- Job: let scientists screw a small instrument of their own to an underwater vehicle's equipment floor, wherever its feet fall, without drilling the floor.
- Floor: flat polyethylene with two M10 steel threads, 80 apart across the vehicle.
- Datum: midway between those threads. The vehicle's side wall stands 135 to port. Foam begins 99 above the floor, from 14 aft of the datum.
- Load: instrument up to 2 kg in air, with shocks on deck.
- Sea water to 1,500 m. It should add no weight in water, and it is replaced once it is full of holes.
- One a year.

This is a part to be spoiled: users drill it, and later someone swaps it. HDPE suits that. It cuts with hand tools, holds coarse screws, doesn't corrode and floats slightly, so the vehicle's trim hardly changes.

I rout it from 20 mm sheet, deep enough for a wood-type screw to grip without reaching the floor below. At 200 × 150 it gives a wide choice of places for feet. It ends 35 short of the side wall and leaves 79 of height under the foam.

Two 11 mm holes, 80 apart, match the floor's M10 threads. A 2 kg instrument weighs 20 N, so even a tenfold shock is only 200 N on two M10 screws. The corners are rounded to 20 to spare leads and hands. There are no pockets or ribs, as they would only take away places to drill.

CAD program (CadQuery, mm):

```python
"""Floor pad."""

import cadquery as cq

BALLAST_SCREW = 40
FLOOR_PAD_T = 20
FLOOR_PAD_PLATE = (200, 150)
CLEAR = {3: 3.4, 4: 4.5, 5: 5.5, 6: 6.6, 8: 9, 10: 11}
SIDES = (1, -1)  # port, starboard


SLAB_HOLES = [(s * BALLAST_SCREW, 0) for s in SIDES]


def slab(width, length, thick, corner=20):
    return (
        cq.Workplane("XY")
        .box(width, length, thick, centered=(True, True, False))
        .edges("|Z")
        .fillet(corner)
        .faces(">Z")
        .workplane(origin=(0, 0, thick))
        .pushPoints(SLAB_HOLES)
        .hole(CLEAR[10])
    )


result = slab(*FLOOR_PAD_PLATE, FLOOR_PAD_T)
```
